- Job: inside the base of an engraving machine, carry the lower run of a cable chain and the clips of a mains lead.
- Datum: the rear of two M4-threaded lugs; x forward, y inward, z up from the lugs' lower faces. The second lug is at x 110.
- Chain: 52 wide, centred on y 87, lying on z 0. Its end link takes M4 screws at x 115, y 75 and 99; the run reaches back to about x -110.
- Lead clips: M4 screws at x -105 and x 130, both at y 124.
- Load: 10 N of chain and cables.
- Room: side wall at y -8; floor cover at z -14. The part comes in from below, past a lug of 12 mm radius at x -60, y -1.
- Dry indoor air, some chips. 150 a year.

Everything lies on one plane and hangs from two lugs at one edge, so a single sheet does it: 1.5 mm galvanised steel, laser-cut and bent once. It needs no paint inside the base.

The 10 N act 87 mm from the screws, and the sheet's own 4.7 N about 81 mm, which makes 1.25 N m. This enters the sheet only at the two screws, through strips about as wide as the lugs, 24 mm, less the 4.5 mm holes: 1250 / (2 x 19.5 x 1.5² / 6) = 85 MPa. The load's middle lies near the rear lug; with two thirds of the moment there, it is 114 MPa. Such sheet yields at 140 MPa or more, so it needs no second support, but it has little to spare for a heavier chain. The free inner edge is turned up 12 mm to stiffen it.

The sheet is 270 mm long and 154 mm wide, which takes in the whole resting run and both clips. Its outer rear corner is cut off at a slant. Left square, it would catch the cover lug on the way in; cut, it passes about 5 mm clear. All six screws are M4, so every hole is 4.5 mm.

The part in FreeCAD (millimetres):

```python
"""Chain shelf. Carries the lower run of the energy chain, and the clips of the mains lead.

The origin is the machine's: the brief's datum, the rear lug, is at (-130, 415, 34), and y runs outward here, against the brief's.
"""

import math

import FreeCAD as App
import Part
from FreeCAD import Vector

SIDES = (-1, 1)
CLEAR = {2.5: 2.9, 3: 3.4, 4: 4.5, 5: 5.5, 6: 6.6, 8: 9}
SHEET = 1.5
TIE_Z = (164, 178)
CHAIN_Y = 328
CHAIN_R = 55
LINK = (30, 52, 20)
LINK_XS, LINK_SCREW_AT = (-10, -21), [(-5, s * 12) for s in SIDES]  # x of the chain's two end links, the first of them on this shelf, and their screws from there
BASE_LINK_SCREW_AT = [(LINK_XS[0] + u, CHAIN_Y + v) for u, v in LINK_SCREW_AT]
SHELF, SHELF_LIP = [(-255, 268), (15, 268), (15, 422), (-145, 422), (-255, 358)], 12  # the sheet on which the chain lies
SHELF_Z, SHELF_SCREW_AT, SHELF_CLIP_AT = TIE_Z[0] - 2 * CHAIN_R - LINK[2], [(x, 415) for x in (-130, -20)], [(x, 291) for x in (-235, 0)]


def at_z(points, z):
    return [Vector(p[0], p[1], z) for p in points]


def folded(x, inner, outer, top, z, t, r):
    """The section, at x, of a strip that is bent up at its inner end; z is the upper face of its flat."""
    cy, cz = inner + t + r, z + r  # the centre of the bend

    def on_bend(radius):
        d = radius * math.sqrt(0.5)
        return Vector(x, cy - d, cz - d)

    a, b = Vector(x, inner, top), Vector(x, inner, cz)
    c, d = Vector(x, cy, z - t), Vector(x, outer, z - t)
    e, f = Vector(x, outer, z), Vector(x, cy, z)
    g, h = Vector(x, inner + t, cz), Vector(x, inner + t, top)
    edges = [
        Part.LineSegment(a, b).toShape(),
        Part.Arc(b, on_bend(r + t), c).toShape(),
        Part.LineSegment(c, d).toShape(),
        Part.LineSegment(d, e).toShape(),
        Part.LineSegment(e, f).toShape(),
        Part.Arc(f, on_bend(r), g).toShape(),
        Part.LineSegment(g, h).toShape(),
        Part.LineSegment(h, a).toShape(),
    ]
    return Part.Face(Part.Wire(edges))


t, (rear, inner), (front, outer) = SHEET, SHELF[0], SHELF[2]
shelf = folded(rear, inner, outer, SHELF_Z + SHELF_LIP, SHELF_Z, t, t).extrude(Vector(front - rear, 0, 0))

corner = at_z([*SHELF[3:], (rear, outer), SHELF[3]], SHELF_Z - t)
shelf = shelf.cut(Part.Face(Part.makePolygon(corner)).extrude(Vector(0, 0, 2 * t)))

for p in at_z(SHELF_SCREW_AT + BASE_LINK_SCREW_AT + SHELF_CLIP_AT, SHELF_Z - t):
    shelf = shelf.cut(Part.makeCylinder(CLEAR[4] / 2, t, p))

result = shelf.removeSplitter()
Part.show(result)
```
